The scraper blade of a manure robot floats on two arms; design the arm, 600 a year. Datum: its pivot, x forward, z up, in mm.

Pivot and stop are 20 mm pins that stand 18.5 out of a chassis plate, with 34 mm washers on their ends. The stop pin is at (220, 80). From level, the blade must fall 1.6° and rise 3.2° before the pin stops it. The blade's mounting plate has its top at z 67, from x 340 to 436. A relief spring pulls rearward with 379 N on a 5 mm thick lug, which lies level at z 165 with its hole at x 175 and needs a seat on the arm.

Keep under a wall whose lower edge is z 165 at x 290 to 300, and under the deck at z 208, also with the blade raised.

Worst load at the pivot: 1.9 kN fore and aft with 0.5 kN up or down, when the blade's end catches. It works in slurry.

Everything this arm joins lies in one plane, so it is a single profile, laser-cut from 15 mm S355 and painted. The thickness suits the pivot: a plastic bush 15 mm long on the 20 mm pin sees 1,900 / (20 × 15) = 6.3 MPa. It also leaves 3.5 mm of the pin for the bush's flange and play. The bush's 25 mm seat is drilled and reamed.

The travel stop is a curved slot, 21 mm wide, struck about the pivot. One pin then limits the blade both ways, with no extra parts. The weakest section is 49 mm high, just behind the mounting plate, and sees, with the spring's pull, (1,900 × 92 + 500 × 338 + 379 × 73) / 6,000 = 62 MPa.

A horn rises to z 175 with a step at z 162.5, on which the spring's lug lies while it is welded. Ahead of the horn the top edge drops to about z 117, so the raised arm passes under the wall. The front end is cut flat at z 67 to stand on the mounting plate.

The part in FreeCAD (millimetres):

```python
"""Blade arm, drawn with y up from the floor and its pivot, the brief's datum, at (900, 95). With the lip on a level floor the stop pin stands free in its slot; the relief spring's lug lies in the step of the horn."""

import math
import FreeCAD as App
import Part
from FreeCAD import Vector

PLATE = 15
BLADE_TOP = 135
FLOAT_AT, FLOAT_STOP = (900, 95), (1120, 175)  # a low pivot, so that the push does not dig the blade in
FLOAT = (-1.6, 3.2)  # at the lip, 10 under a level floor and 21 over it
HORN_AT = (1075, 260)
HOOK_HOLE = 10
HOOK_LUG_T = 5
HOOK_LUG_W = 25
HOOK_X = HORN_AT[0] - HOOK_HOLE / 2  # the rear of the lug's hole, where the spring's hook bears; the horn's front face is in line with it
PIVOT_D = 20
ARM_BUSH_D = 25
FOOT_X = 1288
FOOT_L = 96
FOOT_T = 12
PAD_TOP = BLADE_TOP + PLATE


def polar(r, angle, centre=(0, 0)):
    return centre[0] + r * math.cos(math.radians(angle)), centre[1] + r * math.sin(math.radians(angle))


def heading(a, b):
    return math.degrees(math.atan2(b[1] - a[1], b[0] - a[0]))


def arc(*points):
    """An arc through three points."""
    return Part.Arc(*(Vector(p[0], p[1], 0) for p in points)).toShape()


def outline(*points):
    """A face through the points; a third number rounds that corner."""
    corners = [Vector(p[0], p[1], 0) for p in points]
    runs = []
    for i, p in enumerate(points):
        corner = corners[i]
        if len(p) == 2:
            runs.append([corner])
            continue
        radius = p[2]
        back = (corners[i - 1] - corner).normalize()
        ahead = (corners[(i + 1) % len(corners)] - corner).normalize()
        half = back.getAngle(ahead) / 2
        inward = (back + ahead).normalize()
        length = radius / math.tan(half)
        runs.append([corner + back * length,
                     corner + inward * (radius / math.sin(half) - radius),
                     corner + ahead * length])
    edges = []
    for i, run in enumerate(runs):
        if len(run) == 3:
            edges.append(Part.Arc(*run).toShape())
        edges.append(Part.LineSegment(run[-1], runs[(i + 1) % len(runs)][0]).toShape())
    return Part.Face(Part.Wire(edges))


def slot_arc(centre, r, start, end, width):
    """A round-ended slot along an arc, from the start angle up to the end angle."""
    w = width / 2
    middle = (start + end) / 2
    return Part.Face(Part.Wire([
        arc(*(polar(r + w, a, centre) for a in (start, middle, end))),
        arc(polar(r + w, end, centre), polar(w, end + 90, polar(r, end, centre)), polar(r - w, end, centre)),
        arc(*(polar(r - w, a, centre) for a in (end, middle, start))),
        arc(polar(r - w, start, centre), polar(w, start - 90, polar(r, start, centre)), polar(r + w, start, centre)),
    ]))


(x, z), (stop_x, stop_z), (horn_x, horn_z) = FLOAT_AT, FLOAT_STOP, HORN_AT
step = horn_z - HOOK_LUG_T / 2
seat, heel, toe = PAD_TOP + FOOT_T, FOOT_X - FOOT_L / 2, FOOT_X + FOOT_L / 2 - 6
reach, rest = math.dist(FLOAT_AT, FLOAT_STOP), heading(FLOAT_AT, FLOAT_STOP)
play = math.degrees(0.5 / reach)

profile = outline((x - 30, z - 35, 20), (stop_x + 20, stop_z - 47, 100), (heel - 25, BLADE_TOP + 8, 10), (heel - 2, seat), (toe, seat),
                  (toe - 40, seat + 48, 20), (horn_x + 35, stop_z + 38, 15), (HOOK_X + HOOK_LUG_W + 7, step, 2), (HOOK_X, step),
                  (HOOK_X, horn_z + 10, 2), (horn_x - 20, horn_z + 10, 6), (horn_x - 25, stop_z + 5, 20), (x - 30, z + 22, 26))
slot = slot_arc(FLOAT_AT, reach, rest - FLOAT[1] + play, rest - FLOAT[0] - play, PIVOT_D + 1)

arm = profile.extrude(Vector(0, 0, PLATE))
arm = arm.cut(slot.extrude(Vector(0, 0, PLATE)))
arm = arm.cut(Part.makeCylinder(ARM_BUSH_D / 2, PLATE, Vector(x, z, 0)))

result = arm
Part.show(result)
```
